- Shuts the hollow head of a polypropylene bottle plug, so that wash water never gets in.
- Heights are from the bottle's rim. The plug's head ends at 22.5 mm, 46.3 mm across. Its inner edge has a rebate 44.4 mm in diameter and 1.5 mm deep, with a ledge reaching in to 42.8 mm.
- A steel cover goes over both: 46.7 mm inside, top at 27.6 mm, inner corner radius 4.1 mm. The cover seats elsewhere, so this part must not hold it up, yet should back it closely against dents.
- Sees warmth from drinks up to 100 °C below.
- The joint is permanent and watertight.
- 100,000 a year.

A watertight joint to polypropylene is easiest in polypropylene, welded ultrasonically all round. The lid is injection moulded in two plain halves that part at its shoulder. The sprue mark sits on top, where the cover hides it.

A spigot 45.0 mm across and 1.5 mm deep enters the rebate. It centres the lid and makes the weld in shear. The program draws it as moulded, 0.3 mm larger than the rebate all round, and that is what melts as the lid is pressed home: a spigot the same size as the rebate would have nothing to melt, and would not seal. A 0.4 mm chamfer leads it in, for it brings the tip down to 44.2 mm across, 0.1 mm clear of the rebate all round.

A flat disc flush with the head's rim would leave about 5 mm of empty space under the cover. This lid is a shallow hat instead: it rises 4.9 mm above the rim to 27.4 mm, with a 3.9 mm edge radius. That leaves 0.2 mm under the cover's top and at its side, so the cover can seat freely but is backed when knocked. The top is 2 mm thick, and the hollow beneath it adds to the air space in the plug.

The part in CadQuery (millimetres):

```python
"""Plug lid."""

import math
import cadquery as cq

SHEET = 0.4  # one gauge of stainless tube and strip
GRIP = 0.04  # radial interference of the steel cover on the plug's head
CAP_R, CAP_H, CAP_EDGE = 23.75, 28, 4.5
HEAD_R, HEAD_H = CAP_R - SHEET + GRIP, 22.5
WALL, DRAFT = 2, 1  # of the plug and its lid
LID_PLAY, SPIGOT_H = 0.2, 1.5  # the lid stays clear of the cover, whose rim seats on the flange
LID_R, LID_H, LID_EDGE = CAP_R - SHEET - LID_PLAY, CAP_H - SHEET - LID_PLAY, CAP_EDGE - SHEET - LID_PLAY
MELT, TIP_CHAMFER = 0.3, 0.4  # the spigot is moulded larger than the plug's rebate by what melts in the weld, and its tip leads it in
SPIGOT_R = HEAD_R - 1.2 + MELT
LEAN = math.tan(math.radians(DRAFT))
LID = [
    (0, LID_H - WALL),
    (LID_R - WALL - LEAN * (LID_H - HEAD_H), LID_H - WALL),
    (LID_R - WALL, HEAD_H - SPIGOT_H),
    (SPIGOT_R - TIP_CHAMFER, HEAD_H - SPIGOT_H),
    (SPIGOT_R, HEAD_H - SPIGOT_H + TIP_CHAMFER),
    (SPIGOT_R, HEAD_H),
    (LID_R, HEAD_H),
    (LID_R, LID_H),
    (0, LID_H),
]

profile = (
    cq.Sketch()
    .polygon([*LID, LID[0]])
    .vertices(cq.selectors.NearestToPointSelector((*LID[1], 0)))
    .fillet(LID_EDGE - WALL)
    .reset()
    .vertices(">X and >Y")
    .fillet(LID_EDGE)
    .reset()
)

result = cq.Workplane("XZ").placeSketch(profile).revolve(360, (0, 0, 0), (0, 1, 0))
```
